- Two legs hold up the rear of a delivery cabin while it is parked.
- Datum: the leg's axis and the underside of the cabin's floor; x is outboard, y rearward.
- Floor: two M6 screws from above at x = ±11, reaching 11 mm below the floor.
- Roller: a bought castor with an M6 stem 12 mm long, at x = 11. Its shoulder lies 349 mm below the floor and its tread 44 mm lower.
- A plastic cover wraps the leg, with its inner face just over 18 mm behind the axis and 23 mm outboard. Two 3.5 mm thread-forming screws hold it from behind at x = 7, 111 and 326 mm below the floor.
- Load: 200 N down and 40 N sideways at the tread.
- Wet mopping; partly in view.
- 4,000 a year, for left and right.

The leg has one section over its whole length and needs screw holes along its axis, which is what an extrusion gives. I draw a 40 × 36 mm tube in 6063-T6 with 2 mm walls and 10 mm corners that follow the cover. A 2.5 mm web across the middle carries two round ports with 5 mm cores, ready to tap M6. Sawing and drilling finish it, and white powder coating covers what shows.

The side load decides little: 40 N at 393 mm is 15.7 N m at the floor, and a section of roughly 3,800 mm³ sees about 4 MPa. The 36 mm depth matters more at the joint, because the two screws stand in one line and the end face must resist tipping.

Both ports are tapped 16 mm deep at the top, but only the outboard one below. The cover's 2.8 mm pilot holes go through front and rear walls. Turned half round, the same leg therefore fits the other side.

The part in FreeCAD (millimetres):

```python
"""Rear leg. An extruded profile with two M6 screw ports, z from its lower end."""

import FreeCAD as App
import Part
from FreeCAD import Vector

PILOT_D = 2.8
RIM_LOW = 411
PITCH = {3: 0.5, 4: 0.7, 5: 0.8, 6: 1, 8: 1.25, 10: 1.5}
SIDES = (1, -1)
UP = (0, 0, 1)
DOWN = (0, 0, -1)


def both(points):
    """Points on the right, then their mirror images on the left."""
    return [(s * x, *rest) for s in SIDES for x, *rest in points]


LEG = (40, 36)
LEG_END = 62
LEG_PORT = 11
LEG_THREAD = 16
FAIRING_U, FAIRING_ZS = 7, (85, 300)  # screws from behind hold each side to its leg


def level(points, z):
    return [(x, y, z) for x, y in points]


def pegs(d, points, way, length):
    return [Part.makeCylinder(d / 2, length, Vector(*p), Vector(*way)) for p in points]


def block(width, depth, height):
    return Part.makeBox(width, depth, height, Vector(-width / 2, -depth / 2, 0))


def rounded_block(width, depth, height, radius):
    box = block(width, depth, height)
    upright = [e for e in box.Edges if e.BoundBox.ZLength > height / 2]
    return box.makeFillet(radius, upright)


length, ports, wall = RIM_LOW - LEG_END, both([(LEG_PORT, 0)]), 2

leg = rounded_block(*LEG, length, 10)
leg = leg.cut(rounded_block(LEG[0] - 2 * wall, LEG[1] - 2 * wall, length, 10 - wall))
web = block(LEG[0] - wall, 2.5, length)
leg = leg.multiFuse([web] + pegs(2 * 5.5, level(ports, 0), UP, length)).removeSplitter()
leg = leg.cut(pegs(6 - PITCH[6], level(ports, 0), UP, length))

holes = pegs(6, level(ports, length), DOWN, LEG_THREAD)
holes += pegs(6, level(ports[:1], 0), UP, LEG_THREAD)
for s in SIDES:
    holes += pegs(PILOT_D, [(FAIRING_U, s * LEG[1] / 2, z - LEG_END) for z in FAIRING_ZS], (0, -s, 0), wall)
leg = leg.cut(holes)

result = leg.removeSplitter()
Part.show(result)
```
